Everything that moves labels stands on this deck. Datum: its front left M8 fixing, x toward the door, y rearward.

- Support: two runners along y, at x 0 and 400, M8 at y 0 and 550.
- Shuttle: two rails at y 625 and 735, nine M6 each at 60 pitch about x 170; its cylinder, M6 at x −87 and 427, y 680.
- Stops: two blocks, M6 at x −27 and 367, y 778 and 812.
- Magazine cheeks, screwed from below with M5: x 256, 306 and 356, at y 5 and 530.

The shuttle weighs 14 kg, centred at about y 510 and 240 mm above the deck, runs this centre from about x 190 out to −110, and brings 9 J to stops with 12 mm of stroke. Dropped labels, which land mostly between the cheeks at about x 30 to 230, must not pile up. Free room is x −110 to 610, y −55 to 1,010. One per cell, 20 a year.

Rails, cylinder and stops are all screwed from above, so the deck has to hold their M6 threads. That sets 10 mm: more than one and a half diameters, with no nuts underneath.

It is also stiff enough. The shuttle's 140 N hang 115 mm in front of the front rail, so that rail presses down with about 290 N while the rear one pulls up. In the middle of the 400 mm between the runners, 290 N bend a strip 200 mm wide by 0.34 mm, before the steel rails help. Run out, the weight hangs 110 mm beyond the left runner, which makes 32 N m, and would bend the same strip by 0.52 mm there. Stopping 9 J in 12 mm takes 750 N, and with the weight 240 mm up this tips the shuttle with 180 N m. Even if the same strip took all of that and the overhang's 32 N m, it would see 64 MPa; 6061-T6 yields at about 240 MPa.

The outline is 600 × 845 mm and takes in every foot. A window of 160 × 410 mm between the cheeks lets lost labels fall through instead of getting under the shuttle. Its corners have a 25 mm radius.

6061 plate is laser cut to shape; the holes are drilled and tapped afterwards. The cheeks and runners get plain clearance holes.

The part in CadQuery (millimetres):

```python
"""Label deck, as laser cut. The brief's datum lies at x 830, y 165 here, and z 0 is the underside."""

import cadquery as cq

LABEL_DECK = ((730, 1330), (150, 995), 10)
# the brief's holes are not drawn, but drilled and tapped after cutting


def block(x, y, z, r):
    """A rectangle between two x and two y, with corner radius r, extruded between two z."""
    return (
        cq.Workplane("XY", origin=(x[0], y[0], z[0]))
        .box(x[1] - x[0], y[1] - y[0], z[1] - z[0], centered=False)
        .edges("|Z")
        .fillet(r)
    )


deck = block(*LABEL_DECK[:2], (0, LABEL_DECK[2]), 10)
deck = deck.cut(block((880, 1040), (230, 640), (0, LABEL_DECK[2]), 25))  # lost labels fall through to the annex floor

result = deck
```
